A mower's control box needs a floor that carries its electronics, about 2 kg, above the battery space. Take x from the machine's middle and y from the cover's outer rear face.

The floor fits between chassis walls at x ±245. The cover, of 2 mm sheet and 220 mm long outside, drops over it and is held by M6 screws at x ±110, 17 mm above the floor, front and rear. M4 screws hold two motor drivers at (128, 60) and (128, 158), on ±74 by ±28 mm; a terminal block at (-70, 50), ±56 mm in x; a receiver at (-205, 160), ±34 mm in y; and a relay at (-212, 70), ±25 mm in y. A board at (-80, 152) has six M3 posts at x -70, 0 and 70, y ±45. Cables pass in 40 mm grommets at (-160, 50) and at x 20, y 50, 105 and 160. The machine vibrates; 200 a year.

The units are light, but there are many of them to screw down, so thread length matters more than strength. I choose 4 mm S235: an M4 thread cut straight into it has 4 / 0.7 = 5.7 turns, and fourteen loose nuts under the floor are saved. The board's six M3 holes are tapped the same way. Thread length doesn't keep a screw from shaking loose, so the screws and the board's posts are set with threadlocker.

The blank is laser-cut and folded into a shallow tray, 490 mm wide to meet both walls, where it is welded. Its front and rear lips rise 30 mm above the floor. They stiffen the sheet across the machine and give the cover something to screw to. They stand 215 mm apart over their outer faces, inside the cover's 216 mm, so there is 0.5 mm of play at each end. Each lip has two 8 mm holes that centre M6 weld nuts, because the cover comes off for service.

The part in CadQuery (millimetres):

```python
"""Deck."""

import cadquery as cq

SIDES = (1, -1)  # right, left
PILOT = {6: 8, 8: 10.5, 10: 12.5, 12: 14.8}  # DIN 929: the hole that centres a weld nut, by thread size
HALF = 250
SIDE_T = 5
SKIN_T = 2
PANEL_T = 4
INSIDE = HALF - SIDE_T
DECK_Z = 440
BOX_L = 220
COVER_SCREWS = [(s * 110, 457) for s in SIDES]
DECK_LIP = 30
COVER_PLAY = 0.5
DRIVERS, DRIVER_HOLES = [(128, 60), (128, 158)], [(a * 74, b * 28) for a in SIDES for b in SIDES]
BOARD_AT = (-80, 152)
BOARD_HOLES = [(x, s * 45) for x in (-70, 0, 70) for s in SIDES]
BLOCK_AT, BLOCK_HOLES = (-70, 50), [(-56, 0), (56, 0)]
RECEIVER_AT, RECEIVER_HOLES = (-205, 160), [(0, -34), (0, 34)]
RELAY_AT, RELAY_HOLES = (-212, 70), [(0, -25), (0, 25)]
GROMMET_D = 40
DECK_GROMMETS = [(-160, 50), (20, 50), (20, 105), (20, 160)]


def shifted(at, points):
    return [(at[0] + u, at[1] + v) for u, v in points]


DECK_SCREWS = [p for at, pattern in [*((at, DRIVER_HOLES) for at in DRIVERS), (BLOCK_AT, BLOCK_HOLES), (RECEIVER_AT, RECEIVER_HOLES), (RELAY_AT, RELAY_HOLES)] for p in shifted(at, pattern)]

rear, front = SKIN_T + COVER_PLAY, BOX_L - SKIN_T - COVER_PLAY
bend_in = PANEL_T  # inside bend radius
bend_out = bend_in + PANEL_T

# the bent sheet: a floor with its top at z = 0 and a lip up at each end
deck = (
    cq.Workplane("YZ")
    .moveTo(rear, DECK_LIP)
    .lineTo(rear, bend_in)
    .tangentArcPoint((rear + bend_out, -PANEL_T), relative=False)
    .lineTo(front - bend_out, -PANEL_T)
    .tangentArcPoint((front, bend_in), relative=False)
    .lineTo(front, DECK_LIP)
    .lineTo(front - PANEL_T, DECK_LIP)
    .lineTo(front - PANEL_T, bend_in)
    .tangentArcPoint((front - bend_out, 0), relative=False)
    .lineTo(rear + bend_out, 0)
    .tangentArcPoint((rear + PANEL_T, bend_in), relative=False)
    .lineTo(rear + PANEL_T, DECK_LIP)
    .close()
    .extrude(INSIDE, both=True)
)

# holes down through the floor
deck = (
    deck.copyWorkplane(cq.Workplane("XY"))
    .pushPoints(DECK_GROMMETS)
    .hole(GROMMET_D)
    .pushPoints(DECK_SCREWS)
    .hole(4)
    .pushPoints(shifted(BOARD_AT, BOARD_HOLES))
    .hole(3)
)

# weld nut holes through both lips
deck = (
    deck.copyWorkplane(cq.Workplane("XZ"))
    .pushPoints([(x, z - DECK_Z) for x, z in COVER_SCREWS])
    .hole(PILOT[6])
)

result = deck
```
